Between the copper and the iron of a small 200 V motor, each of twelve stator slots needs insulation, 120,000 pieces a year. The stack is 35 mm long, give or take 0.25 mm; its teeth are 5.5 mm wide with parallel sides at a 30 degree pitch, the backs of their shoes lie 21 mm from the axis and the slot floor 29.5 mm, both flat and square to the nearer tooth, with 0.5 mm corner radii and a 2 mm mouth. The piece goes in endwise before winding, must leave the slot to the coils and their needle, and is varnished in place; a strip will later close the mouth from behind the shoes.

Room for copper matters most here, so I use a film and not a moulded part: PET 0.25 mm thick, cut on a steel-rule die and folded hot over a form. It follows the slot's walls and floor, with corners of 0.5 mm outside.

The two edges turn in behind the shoes by 1.8 mm. That covers almost the whole back of each shoe and gives the closing strip something to lie on, while the mouth stays open for the needle. The piece is 39 mm long, so it stands 2 mm past each end of the stack. A wire at the slot's end then has to creep along that edge to reach iron, and a stack 0.25 mm too long still leaves most of it.

The model, in build123d:

```python
"""Slot liner."""

import math
from build123d import *

SHEET = 0.5
SHEETS = 70
STACK_L = SHEET * SHEETS  # stacked to height within 0.25, with a sheet more or less
SLOTS = 12
HALF_PITCH = 180 / SLOTS
TOOTH_W = 5.5
SHOE_R = 21  # back of the tooth's shoe
YOKE_R = 29.5  # floor of the slot
SLOT_CORNER = 0.5
LINER_T = 0.25
LINER_LIP = 1.8
LINER_PROUD = 2  # past each end of the stack: creepage from wire to iron
LINER_L = STACK_L + 2 * LINER_PROUD


def tan(degrees):
    return math.tan(math.radians(degrees))


def half_section(points, plane=Plane.XY):
    """A closed outline. A point is (x, y), or (x, y, corner radius)."""
    with BuildSketch() as section:
        with BuildLine():
            Polyline([p[:2] for p in points], close=True)
        make_face()
        for p in points:
            if len(p) > 2:
                fillet(section.vertices().sort_by_distance((*p[:2], 0))[0], p[2])
    return plane * section.sketch


def beside_tooth(radial, side):
    """A point given along and beside a tooth, in the frame of the slot next to it."""
    point = Vector(radial, side).rotate(Axis.Z, -HALF_PITCH)
    return point.X, point.Y


def slot_wall(inset, lip):
    """Corners of a slot, from one shoe round to the other."""
    side, floor = TOOTH_W / 2 + inset, YOKE_R - inset
    half = [beside_tooth(SHOE_R + inset, lip), beside_tooth(SHOE_R + inset, side), beside_tooth(floor, side)]
    return [*half, beside_tooth(floor, floor * tan(HALF_PITCH)), *[(x, -y) for x, y in half[::-1]]]


def liner_wall(inset):
    return slot_wall(inset, TOOTH_W / 2 + LINER_LIP)


outer, inner = liner_wall(0), liner_wall(LINER_T)[::-1]
with BuildPart() as liner:
    section = [outer[0], *[(*p, SLOT_CORNER) for p in outer[1:-1]], outer[-1], inner[0], *[(*p, SLOT_CORNER - LINER_T) for p in inner[1:-1]], inner[-1]]
    extrude(half_section(section), amount=LINER_L, dir=(0, 0, 1))

result = liner.part
```
